One plate is to carry the control electrics of a small machine. It gets wired on the bench, is lowered into the cabinet from above, and is then fixed from the front.

From the cabinet's middle, x right and z up: six M6 threaded inserts in the rear rails, at x 0 and ±300, z ±317.5. The clear width between the posts is 857. The floor sheet is at z -332 and the lid comes down to z 338.

It carries these, all with M4 screws from the front:
- two DIN rails, holes at x -208, 60 and 328, at z 172.5 and -47.5
- an inverter, holes at x -310, z 84.5 and 240.5
- an earth bar, holes at x 148 and 232, z -207.5

Everything together weighs about 5 kg. Metal cases should earth through the plate. Nobody can reach behind it once it's in. 60 a year.

Earthing through the plate rules out paint, so I take 2 mm galvanised sheet. It conducts at every screw and doesn't rust in a dry cabinet. It is laser-cut and flat. For 5 kg held at six points, folds aren't needed.

The size is 760 x 660. That leaves 48 at each side to steer the wired plate past the posts and to bring cables round, 2 over the floor and 8 under the lid. The inserts at ±317.5 then sit 12.5 from the edges.

Since nobody reaches behind it, the ten M4 fixings are self-clinching nuts, pressed into 5.4 holes from the back before anything is mounted. Tapping 2 mm sheet would give under three turns of an M4 thread, which strips easily when units are changed. The six mounting holes are 8, with washers of 18 outside diameter under the screw heads. The usual 6.6 is too tight for a welded frame. An M6 screw has 0.3 either way in it, which takes up 0.6 between the upper and lower rows, and two welded rails can easily lie 1 to 2 out. With 8 the screw has 1 either way, and that takes up 2 between the rows.

CAD program (CadQuery, mm):

```python
"""Electrical plate."""

import cadquery as cq

BOARD_HOLE = 8  # M6 screws with washers of 18; takes up 2 between the welded rails
CLINCH = {4: 5.4, 5: 6.4}  # holes for self-clinching nuts
GROUND = 110  # floor to the underside of the frames
TUBE = 40
SHEET = 2  # folded sheet in general
HOPPER_W = 840
CABINET_RIGHT, CABINET_TOP = 1780, 785
OPEN_H = CABINET_TOP - GROUND - 2 * TUBE
CABINET_X, CABINET_Z = (HOPPER_W + CABINET_RIGHT) / 2, (GROUND + CABINET_TOP) / 2
BOARD_W, BOARD_H = 760, 660  # electrical plate
DIN_Z, DIN_L = (620, 400), 560


def within(place, sites):
    return [(x - place[0], z - place[1]) for x, z in sites]


BOARD = (CABINET_X, CABINET_Z)
BOARD_SCREWS_X = (-300, 0, 300)
BOARD_SCREWS = [(x, s * (OPEN_H + TUBE) / 2) for s in (-1, 1) for x in BOARD_SCREWS_X]
DIN_RAILS = [(CABINET_X + 60, z) for z in DIN_Z]
DIN_SCREWS = [(x + k * (DIN_L / 2 - 12), z) for x, z in DIN_RAILS for k in (-1, 0, 1)]
INVERTER = (1000, 610)
INVERTER_SCREWS = [(INVERTER[0], INVERTER[1] + dz) for dz in (-78, 78)]
EARTH_BAR = (1500, 240)
EARTH_SCREWS = [(EARTH_BAR[0] + dx, EARTH_BAR[1]) for dx in (-42, 42)]

plate = (
    cq.Workplane("XZ")
    .rect(BOARD_W, BOARD_H)
    .extrude(-SHEET)
    .pushPoints(BOARD_SCREWS)
    .hole(BOARD_HOLE)
    .pushPoints(within(BOARD, DIN_SCREWS + INVERTER_SCREWS + EARTH_SCREWS))
    .hole(CLINCH[4])
)

result = plate
```
